A quadcopter frame's floor clamps four 5 mm thick metal arms from below, 54 degrees off the long axis, and carries nose and tail. In plan, from the frame's middle with the nose at negative x, M3 screws pass up at (±18, ±23) and (±30, ±18.2) for the arms, (35.5, ±6) for a spacer, (84, ±9.7) for tail posts and (-91, ±14) for the camera cage. The cage also has 3 mm pegs at (-85.5, ±14.6), and a nose guard has 3.2 mm studs at (-89.5, ±7.5). Controller screws with 5.7 mm heads must pass right through on 30.5 and 20 mm squares about the middle. Video unit screws sit on 20 and 25.5 mm (M2) and 30.5 mm (M3) squares about x 57.5. Each arm levers with 1.2 N m at full thrust; crashes are frequent. It must be light, without carbon or glass fibre sheet; 3,000 a year.

All this plate needs is an outline and holes, so it is a flat routed sheet. With fibre sheet ruled out, phenolic laminate is the light choice, at about half the density of aluminium. It is 2.5 mm thick.

The outline spreads into four hips where the arms leave and narrows between them. Windows in the nose and under the video unit take out weight. Inside corners have a 1.1 mm radius, so a 2 mm cutter can make them.

M3 holes are 3.2 mm. The peg holes are 3.1 mm for 3 mm pegs, because they locate the cage. The controller holes are 5.9 mm, so the 5.7 mm heads pass through. That leaves only 1.5 mm of web between neighbouring holes of the two squares, which is a price of taking both patterns. The video unit's holes leave less still: 0.8 mm between those of the 25.5 and 30.5 mm squares, which may chip through in routing or in a crash. In a hard crash this plate will break before a metal arm does.

CAD program (CadQuery, mm):

```python
"""Bottom plate."""

import cadquery as cq

BOTTOM_T = 2.5
INSIDE_R = 1.1
OUTSIDE_R = 0.6
M2_CLEAR = 2.2
M3_CLEAR = 3.2
STANDOFF_AT = (30, 18.2)
REAR_STANDOFF_AT = (84, 9.7)
ARM_NUT_AT = (18, 23)
SPACER_NUT_AT = (35.5, 6)  # ahead of the video transmitter
CAGE_W = 14
CAGE_FOOT_X = -91
PEG_AT = (-85.5, 14.6)
PEG_HOLE = 3.1
STUD_AT, STUD_D = (-89.5, 7.5), 3.2  # the lip guard buttons into the bottom plate
STACK_LARGE, STACK_SMALL = 30.5, 20  # flight controller patterns, M3
STACK_ACCESS = 5.9  # the heads of the stack screws pass through the bottom plate
VIDEO_X, VIDEO_HALF = 57.5, 18.3
VIDEO_PATTERNS = ((20, M2_CLEAR), (25.5, M2_CLEAR), (30.5, M3_CLEAR))  # video transmitter patterns: square, hole
WAIST, HIP, HIP_R = (5.5, 18), (16.8, 29), 2
CLAMP_EDGE = [(-34, 21), (-33, 23.7), (-HIP[0], HIP[1]), (-WAIST[0], WAIST[1]), WAIST, HIP, (33, 23.7), (34.6, VIDEO_HALF)]
VIDEO_EDGE = [(46, VIDEO_HALF), (48.5, 13.3), (66, 13.1), (70.3, VIDEO_HALF), (75.6, VIDEO_HALF)]
NOSE_EDGE = [(-94.8, 9), (-96, 13.5), (-93.7, 17.3), (-85, 18.8), (-82.4, 17.3), (-79.5, 14.2), (-43, 14.2), (-39, 18)]
TAIL_EDGE = [(76.8, 14), (86.3, 13.8), (90.5, 6.5), (93, 5.5), (96, 1.5)]
CAMERA_WINDOW = [(-79, 1.8), (-71, 1.8), (-65, 7.6), (-77, 7.6)]
NOSE_WINDOW = [(-52, 3), (-48, 8), (-41, 8), (-37, 3)]
VIDEO_WINDOW = [(47, 2.5), (50, 5), (60, 5), (63, 2.5)]


def whole(half):
    """A symmetric outline from its one half."""
    return [*half, *[(x, -y) for x, y in reversed(half) if y]]


def flipped(points):
    return [(x, -y) for x, y in reversed(points)]


def pair(x, y):
    return [(x, -y), (x, y)]


def four(x, y):
    return [*pair(-x, y), *pair(x, y)]


def concave(points):
    """The inside corners of a clockwise outline."""
    corners = []
    for a, b, c in zip(points[-1:] + points, points, points[1:] + points[:1]):
        if (b[0] - a[0]) * (c[1] - b[1]) - (b[1] - a[1]) * (c[0] - b[0]) > 0:
            corners.append(b)
    return corners


def standing_at(corners):
    """A filter for the upright edges at the given corners."""
    return lambda e: any(abs(e.Center().x - x) < 1e-3 and abs(e.Center().y - y) < 1e-3 for x, y in corners)


def window(points):
    return cq.Workplane("XY").polyline(points).close().extrude(BOTTOM_T).edges("|Z").fillet(INSIDE_R)


ARM_NUTS, STANDOFFS, REAR_STANDOFFS = four(*ARM_NUT_AT), four(*STANDOFF_AT), pair(*REAR_STANDOFF_AT)
STACK_NUTS, SMALL_STACK = four(STACK_LARGE / 2, STACK_LARGE / 2), four(STACK_SMALL / 2, STACK_SMALL / 2)
SPACER_NUTS = pair(*SPACER_NUT_AT)
CAGE_FEET = pair(CAGE_FOOT_X, CAGE_W)
HIPS = four(*HIP)

OUTLINE = whole(NOSE_EDGE + CLAMP_EDGE + VIDEO_EDGE + TAIL_EDGE)
INSIDE = concave(OUTLINE)
OUTSIDE = [corner for corner in OUTLINE if corner not in INSIDE and corner not in HIPS]

plate = cq.Workplane("XY").polyline(OUTLINE).close().extrude(BOTTOM_T)
for corners, radius in ((HIPS, HIP_R), (INSIDE, INSIDE_R), (OUTSIDE, OUTSIDE_R)):
    plate = plate.edges("|Z").filter(standing_at(corners)).fillet(radius)

for corners in (CAMERA_WINDOW, flipped(CAMERA_WINDOW), whole(NOSE_WINDOW), whole(VIDEO_WINDOW)):
    plate = plate.cut(window(corners))

plate = (
    plate.faces(">Z").workplane(origin=(0, 0, BOTTOM_T))
    .pushPoints([*ARM_NUTS, *STANDOFFS, *REAR_STANDOFFS, *SPACER_NUTS, *CAGE_FEET]).hole(M3_CLEAR)
    .pushPoints(pair(*PEG_AT)).hole(PEG_HOLE)
    .pushPoints(pair(*STUD_AT)).hole(STUD_D)
    .pushPoints([*STACK_NUTS, *SMALL_STACK]).hole(STACK_ACCESS)
)
for square, hole in VIDEO_PATTERNS:
    plate = plate.pushPoints([(VIDEO_X + x, y) for x, y in four(square / 2, square / 2)]).hole(hole)

result = plate
```
